Shaft of a 3,000 rpm servo motor. Stations in mm from the mounting face, positive toward the pinion.

- Pinion: 30 mm socket, 38 mm outside, from 12; its socket's floor is at 61. Pressed on with up to 24 kN, held by a central M8.
- Seal lip: 38 mm, between 4 and 11.
- Front bearing: bore 40, -24 to -6, held by a 0.5 mm shim and a circlip.
- Rotor pack with end plates: pack bore 44.90, plate bores 45, -121.5 to -31, key 14 x 9 x 80, M40 x 1.5 nut behind.
- Brake hub: bore 30, -159 to -139, key 8 x 7 x 18, circlip.
- Rear bearing: bore 25, -205 to -190.
- Resolver: bore 12.7, -235 to -210, key 3 x 3 x 10, central M4.

Loads: 50 Nm, reversing, and 1,000 N sideways at 171. 3,000 a year.

Sideways load on a long pinion makes the root of the 30 mm stub the critical place. It has a round groove of 2 mm radius, 29.4 mm across at the bottom. The moment there is 1,000 N × 157 mm, which gives 63 MPa. I harden this root and the seal's track.

The shaft is turned from quenched and tempered 42CrMo4 and ground between centres. Diameters step down from a 50 mm collar toward both ends, so each piece slides over smaller seats to its own shoulder. Grooves 2 mm wide and 0.4 mm deep let the grinding wheel run out. Holes tapped straight from the face would give the centres no seat, so both end holes open in a 60° countersink, 12 mm across at the M8 and 6.5 mm at the M4. These take 3.5 and 2.2 mm off the threads. The screws reach 12 and 8.5 mm in, so 8.5 and 6.3 mm of thread still hold them, more than a diameter each.

The stub is 30.03 mm, which grips the pinion without a key. The pack's seat is 44.96 mm, so the warmed pack shrinks on by 0.06 mm and has no play when the torque reverses. That seat ends 1 mm inside the rear plate, so the nut presses on the plate and not on the shaft.

The part in build123d (millimetres):

```python
"""Rotor shaft."""

from math import hypot, radians, tan
from build123d import *

LEAD_IN = 0.5
SLIP = 0.04  # play of a sliding seat, off the shaft
PITCH = {4: 0.7, 5: 0.8, 6: 1, 8: 1.25, 10: 1.5, 12: 1.75}  # ISO 261, coarse
TAP_DRILL = {4: 3.3, 5: 4.2, 6: 5, 8: 6.8, 10: 8.5, 12: 10.2}
CENTRE_SEAT = {4: 6.5, 8: 12}  # mouth of the 60° countersink in which the grinding centre runs
SHEET, SHEETS = 0.35, 230
STACK_L = SHEET * SHEETS
STACK_FRONT = -36
STACK_REAR = STACK_FRONT - STACK_L
CORE_BORE = 45
BALANCE_T = 5
CORE_KEY = dict(w=14, h=9, l=80, sunk=5.5, over=3.8)  # DIN 6885 A
NUT_THREAD = 40
FRONT_BEARING = dict(bore=40, d=80, w=18, ball=12, balls=9)  # 6208
FRONT_BEARING_AT = -24
FRONT_BEARING_STOP = FRONT_BEARING_AT + FRONT_BEARING["w"]
SHIM_T = 0.5
SHAFT_CLIP = dict(groove=37.5, w=1.85, t=1.75, beam=4.4)  # DIN 471 40 x 1.75
HUB_CLIP = dict(groove=28.6, w=1.6, t=1.5, beam=3.5)  # DIN 471 30 x 1.5
PINION_SHANK_D = 38
PINION_BACK = 12
STUB_D, STUB_END, STUB_PRESS = 30, 58, 0.03  # the fit holds 260 Nm
STUB_ROOT_R = 2
STUB_ROOT_D = 29.4
PINION_SCREW = 8
STUB_THREAD = 17
REAR_BEARING = dict(bore=25, d=52, w=15, ball=7.9, balls=9)  # 6205
REAR_BEARING_AT = -205
HUB_AT = -159
HUB_L = 20
HUB_BORE = 30
HUB_KEY = dict(w=8, h=7, l=18, sunk=4, over=3.3)  # DIN 6885 A
COLLAR_D, STEP_D, TAIL_D = 50, 36, 20
BEARING_PRESS = 0.01  # k5
UNDERCUT_W, UNDERCUT_DEPTH = 2, 0.4
THREAD_END, THREAD_RELIEF_D, THREAD_RELIEF_W = -133, 37.5, 3.15
SHAFT_END = -234.5
RESOLVER_BORE = 12.7
RESOLVER_ROTOR_AT = -210
RESOLVER_SCREW = 4
RESOLVER_THREAD = 11
RESOLVER_KEY = dict(w=3, h=3, l=10, sunk=1.8, over=1.4)  # DIN 6885 A, in line with the core's key


def chamfered(contour):
    """Points (diameter, station) of a turned contour; a third number chamfers that corner."""
    points = []
    for k, (d, z, *size) in enumerate(contour):
        if not size:
            points.append((d, z))
            continue
        for d1, z1, *_ in (contour[k - 1], contour[(k + 1) % len(contour)]):
            share = size[0] / hypot((d1 - d) / 2, z1 - z)
            points.append((d + (d1 - d) * share, z + (z1 - z) * share))
    return points


def half_section(contour):
    with BuildSketch(Plane.XZ) as section:
        with BuildLine():
            Polyline([(d / 2, z) for d, z in chamfered(contour)], close=True)
        make_face()
    return section.sketch


def band(inner, outer, start, end):
    """Half section of a plain ring or groove."""
    return half_section([(inner, start), (outer, start), (outer, end), (inner, end)])


def drill_point(d):
    return d / 2 / tan(radians(59))


def tap_drill_depth(thread, depth):
    return depth + 4 * PITCH[thread]


def tapped_hole(thread, depth):
    """A blind tapped hole from z = 0 downward, with its core hole and its centre seat."""
    core, deep, seat = TAP_DRILL[thread], tap_drill_depth(thread, depth), CENTRE_SEAT[thread]
    with BuildPart() as hole:
        revolve(half_section([(0, 0), (seat, 0), (thread, (thread - seat) / 2 / tan(radians(30))), (thread, -depth), (core, -depth), (core, -deep), (0, -deep - drill_point(core))]), Axis.Z)
    return hole.part


CORE_SEAT_FRONT, CORE_SEAT_REAR = STACK_FRONT + BALANCE_T, STACK_REAR - BALANCE_T + 1
REAR_SHOULDER_AT = REAR_BEARING_AT + REAR_BEARING["w"]
STUB_ROOT_AT = PINION_BACK + STUB_ROOT_R
SHAFT_CLIP_AT = FRONT_BEARING_STOP + SHIM_T
SHAFT_FRONT_CONTOUR = [(0, STUB_END), (STUB_D + STUB_PRESS, STUB_END, 1), (STUB_D + STUB_PRESS, STUB_ROOT_AT), (STUB_ROOT_D + 2 * STUB_ROOT_R, PINION_BACK), (PINION_SHANK_D, PINION_BACK, 0.8), (PINION_SHANK_D, 0),
                       (FRONT_BEARING["bore"] + BEARING_PRESS, -0.75), (FRONT_BEARING["bore"] + BEARING_PRESS, FRONT_BEARING_AT), (COLLAR_D, FRONT_BEARING_AT, LEAD_IN), (COLLAR_D, CORE_SEAT_FRONT)]
SHAFT_REAR_CONTOUR = [(0, SHAFT_END), (RESOLVER_BORE - SLIP / 2, SHAFT_END, LEAD_IN), (RESOLVER_BORE - SLIP / 2, RESOLVER_ROTOR_AT), (TAIL_D, RESOLVER_ROTOR_AT, LEAD_IN), (TAIL_D, REAR_BEARING_AT),
                      (REAR_BEARING["bore"] + BEARING_PRESS, REAR_BEARING_AT, LEAD_IN), (REAR_BEARING["bore"] + BEARING_PRESS, REAR_SHOULDER_AT), (HUB_BORE - SLIP / 2, REAR_SHOULDER_AT, LEAD_IN),
                      (HUB_BORE - SLIP / 2, HUB_AT + HUB_L), (STEP_D, HUB_AT + HUB_L, LEAD_IN), (STEP_D, THREAD_END), (NUT_THREAD, THREAD_END, 1.2), (NUT_THREAD, CORE_SEAT_REAR),
                      (CORE_BORE - SLIP, CORE_SEAT_REAR, LEAD_IN), (CORE_BORE - SLIP, CORE_SEAT_FRONT), (COLLAR_D, CORE_SEAT_FRONT)]


def undercut(d, shoulder, way):
    """The relief for the grinding wheel, on one side of a shoulder."""
    return d - 2 * UNDERCUT_DEPTH, d + 0.5, *sorted((shoulder, shoulder + way * UNDERCUT_W))


SHAFT_FRONT_GROOVES = [undercut(PINION_SHANK_D, 0, 1), undercut(FRONT_BEARING["bore"], FRONT_BEARING_AT, 1),
                       (SHAFT_CLIP["groove"], FRONT_BEARING["bore"] + 1, SHAFT_CLIP_AT + SHAFT_CLIP["t"] - SHAFT_CLIP["w"], SHAFT_CLIP_AT + SHAFT_CLIP["t"])]
SHAFT_REAR_GROOVES = [undercut(RESOLVER_BORE, RESOLVER_ROTOR_AT, -1), undercut(REAR_BEARING["bore"], REAR_SHOULDER_AT, -1), (HUB_CLIP["groove"], HUB_BORE + 1, HUB_AT - HUB_CLIP["w"], HUB_AT),
                      undercut(HUB_BORE, HUB_AT + HUB_L, -1), (THREAD_RELIEF_D, NUT_THREAD + 1, CORE_SEAT_REAR - THREAD_RELIEF_W, CORE_SEAT_REAR), undercut(CORE_BORE, CORE_SEAT_FRONT, -1)]
KEY_SEATS = [(CORE_KEY, CORE_BORE / 2 - CORE_KEY["sunk"], STACK_REAR + STACK_L / 2), (HUB_KEY, HUB_BORE / 2 - HUB_KEY["sunk"], HUB_AT + HUB_L / 2),
             (RESOLVER_KEY, RESOLVER_BORE / 2 - RESOLVER_KEY["sunk"], (RESOLVER_ROTOR_AT + SHAFT_END) / 2)]  # key, its floor's radius, its station


def key_plane(floor, station):
    return Plane(origin=(floor, 0, station), x_dir=(0, 0, 1), z_dir=(1, 0, 0))


with BuildPart() as shaft:
    revolve(half_section(SHAFT_FRONT_CONTOUR + SHAFT_REAR_CONTOUR[-2::-1]), Axis.Z)
    for groove in SHAFT_FRONT_GROOVES + SHAFT_REAR_GROOVES:
        revolve(band(*groove), Axis.Z, mode=Mode.SUBTRACT)
    with Locations((0, 0, STUB_ROOT_AT)):
        Torus(STUB_ROOT_D / 2 + STUB_ROOT_R, STUB_ROOT_R, mode=Mode.SUBTRACT)
    for key, floor, station in KEY_SEATS:
        with BuildSketch(key_plane(floor, station)):
            SlotOverall(key["l"], key["w"])
        extrude(amount=key["h"], mode=Mode.SUBTRACT)
    with Locations((0, 0, STUB_END)):
        add(tapped_hole(PINION_SCREW, STUB_THREAD), mode=Mode.SUBTRACT)
    with Locations((0, 0, SHAFT_END)):
        add(tapped_hole(RESOLVER_SCREW, RESOLVER_THREAD), rotation=(180, 0, 0), mode=Mode.SUBTRACT)

result = shaft.part
```
